Design the top plate of a tug that drives beneath carts. It covers the battery bay and frames two service hatches. It carries no cargo.

- Rests on a frame at z = 277 above the floor, 438 wide. Carts pass over at z = 295.
- The hatches lie on the same frame: 254 × 366, corner radius 12, 3 thick, centred at x = ±283 from mid-length. They must end flush with the deck, with a narrow, even seam.
- Side walls: outer faces at y = ±223, tops at z = 273. Trims 2 thick are screwed to them, with their top edge at z = 265.5.
- End covers begin at x = ±442.
- M4 threads are ready at x = ±400, y = ±206.
- Nothing may stand proud of the surface.
- It comes off for access to the electrics.

Yearly need: 100.

Flush with 3 mm hatches on a common frame means a 3 mm plate. I use S235, laser-cut and powder-coated.

The plate is 880 long, which leaves 2 to each end cover. Its long edges are bent down into lips, 14 deep overall. They stiffen the narrow strips beside the hatches and hide the joint with the walls. Each lip clears its wall by 0.5, and ends at z = 266, 0.5 above the trim. Over both lips the deck is 453 wide.

The hatch openings are cut 0.6 larger all round, with corners of 12.6, so the seam stays even round the bends.

Four M4 countersunk screws hold it. Their 90° sinks are about 2.2 deep, less than the sheet, so the heads end flush and the plate still has a seat under them.

The model, in build123d:

```python
"""Deck. z = 0 is its underside, 277 above the floor."""

from build123d import *

Z = Vector(0, 0, 1)
CLEAR = {3: 3.4, 4: 4.5, 5: 5.5, 6: 6.6, 8: 9, 10: 11, 12: 13.5}
SINK = 2.24  # ISO 10642 head, in screw diameters
WALL_Y = 223
DECK_T = 3
DECK_X = 440
DECK_LIP = 14
DECK_Y = WALL_Y + 0.5 + DECK_T
DECK_SCREWS = [(x, y) for x in (-400, 400) for y in (-206, 206)]
HATCH_X, HATCH_Y, HATCH_R, SEAM = (156, 410), 183, 12, 0.6


def folded(centre_line, t, radius):
    """The section of a sheet t thick, bent with this inside radius."""
    with BuildSketch() as sketch:
        with BuildLine():
            FilletPolyline(*centre_line, radius=radius + t / 2)
        trace(line_width=t)
    return sketch.sketch


def at(x, y, z, way=Z):
    """A place whose z axis points this way."""
    return Location(Plane((x, y, z), z_dir=way))


def sunk_holes(size, points, z, way=Z):
    with Locations(*[at(x, y, z, way) for x, y in points]):
        CounterSinkHole(CLEAR[size] / 2, SINK * size / 2, counter_sink_angle=90)


side, top = DECK_Y - DECK_T / 2, DECK_T / 2
with BuildPart() as deck:
    line = [(-side, DECK_T - DECK_LIP), (-side, top), (side, top), (side, DECK_T - DECK_LIP)]
    extrude(Plane.YZ * folded(line, DECK_T, DECK_T), DECK_X, both=True)
    with BuildSketch():
        with GridLocations(sum(HATCH_X), 0, 2, 1):
            RectangleRounded(HATCH_X[1] - HATCH_X[0] + 2 * SEAM, 2 * (HATCH_Y + SEAM), HATCH_R + SEAM)
    extrude(amount=DECK_T, mode=Mode.SUBTRACT)
    sunk_holes(4, DECK_SCREWS, DECK_T)

result = deck.part
```
